- Four of these hold a small thruster, with its valves and mounting plate, above a propellant tank. Together they carry 1.5 kg.
- Datum: top face of the tank's ring. Each post stands 135 mm from the tank's axis on an M5 thread 12 mm deep.
- The plate, 4 mm thick, lies 194 mm above the datum and is held by an M5 × 12 screw in each post.
- Room: the ring ends 7 mm outside the post's axis; the tank's blanket starts 10.7 mm inside it.
- Loads: 10 g along the post, 3 g across.
- The tank is heated and the plate may be 30 °C colder. All four together may leak at most 0.05 W/K.
- Propellant vapour is possible.
- Four a year.

Heat chooses the material. Four 10 mm bars, 194 mm long, leak 4 × 16 × 78.5e-6 / 0.194 = 0.026 W/K in stainless steel. In aluminium it would be about 0.27 W/K, far over the limit. Stainless also stands the vapour.

Strength is easy. At 3 g across, each post takes 11 N, and with both ends held it bends with about 1.1 N·m, or 11 MPa in the full bar and some 24 MPa at its cross hole. The shoulder, pulled down hard by its thread, carries that moment, so the thin M5 stud doesn't bend.

Each post is bright bar turned at both ends. Below is a stud 10 mm long, which stops short of the bottom of its hole. Above is an M5 thread 12.5 mm deep.

A round bar gives a spanner no grip, so a 4 mm cross hole, 30 mm below the top, takes a tommy bar.

The part in CadQuery (millimetres):

```python
"""Thruster post. Of stainless steel, which lets little of the tank's heat away."""

import cadquery as cq

PITCH = {2.5: 0.45, 3: 0.5, 4: 0.7, 5: 0.8, 6: 1, 8: 1.25, 12: 1.75}
ARM_H = 50
ARM_Z = 110
ARM_TOP = ARM_Z + ARM_H
LUG_H = 20
DISC_T = 15
POST_PLATE_T = 12
DISC_Z = ARM_TOP + LUG_H
POST_Z = DISC_Z + DISC_T + POST_PLATE_T
POST_L = 202
SEAT_Z = POST_Z + POST_L
SEAT_H = 45
BASE_RING_H = 27
TOP_RING_H = 31
C_HALF = 136
C_RISE = 202
C_END = C_HALF + C_RISE
C_Z = SEAT_Z + SEAT_H + BASE_RING_H + C_END
P_FOOT_Z = C_Z + C_END + TOP_RING_H + BASE_RING_H
P_RISE = {"upper": 231, "lower": 282}
P_BELT_Z = P_FOOT_Z + P_RISE["lower"]
P_DECK_TOP = P_BELT_Z + 3
GIRTH_H = 18
STANDOFF_L = 12
THERMAL_WASHER_T = 4
TANK_Z = P_DECK_TOP + STANDOFF_L + GIRTH_H / 2
THRUSTER_Z = 1732
THRUSTER_PLATE_T = 4
THRUSTER_POST_D = 10
THRUSTER_STUD_L = 10


def tapped(body, d, depth):
    """Blind tapped hole in the top: the thread, and the core hole three pitches deeper."""
    body = body.faces(">Z").workplane(origin=(0, 0, 0)).hole(d, depth)
    return body.faces(">Z").workplane(origin=(0, 0, 0)).hole(d - PITCH[d], depth + 3 * PITCH[d])


def stud(d, pitch, shoulder, tip):
    """Half section of an outside thread, from the shoulder over the relief to the chamfered tip."""
    way, root = (1 if tip > shoulder else -1), d / 2 - 0.75 * pitch
    relief = shoulder + way * max(2 * pitch, 1.5)
    return [(root, shoulder), (root, relief), (d / 2, relief), (d / 2, tip - way * 0.75 * pitch), (root, tip)]


def post(d, length, screw, stud_d, stud_l):
    """A round post, tapped at the top, with a stud below."""
    foot = stud(stud_d, PITCH[stud_d], 0, -stud_l)[::-1]
    profile = [
        (0, -stud_l),
        *foot,
        (d / 2 - 0.5, 0),
        (d / 2, 0.5),
        (d / 2, length - 0.5),
        (d / 2 - 0.5, length),
        (0, length),
    ]
    body = cq.Workplane("XZ").polyline(profile).close().revolve(360, (0, 0, 0), (0, 1, 0))
    return tapped(body, screw, 2.5 * screw)


PLATE_TOP = THRUSTER_Z - THERMAL_WASHER_T
THRUSTER_POST_L = PLATE_TOP - THRUSTER_PLATE_T - TANK_Z - GIRTH_H / 2
TOMMY_Z = THRUSTER_POST_L - 30  # a bar through this hole tightens the post

tommy_hole = (
    cq.Workplane("XZ", origin=(0, 0, TOMMY_Z))
    .circle(4 / 2)
    .extrude(THRUSTER_POST_D, both=True)
)

result = post(THRUSTER_POST_D, THRUSTER_POST_L, 5, 5, THRUSTER_STUD_L).cut(tommy_hole)
```
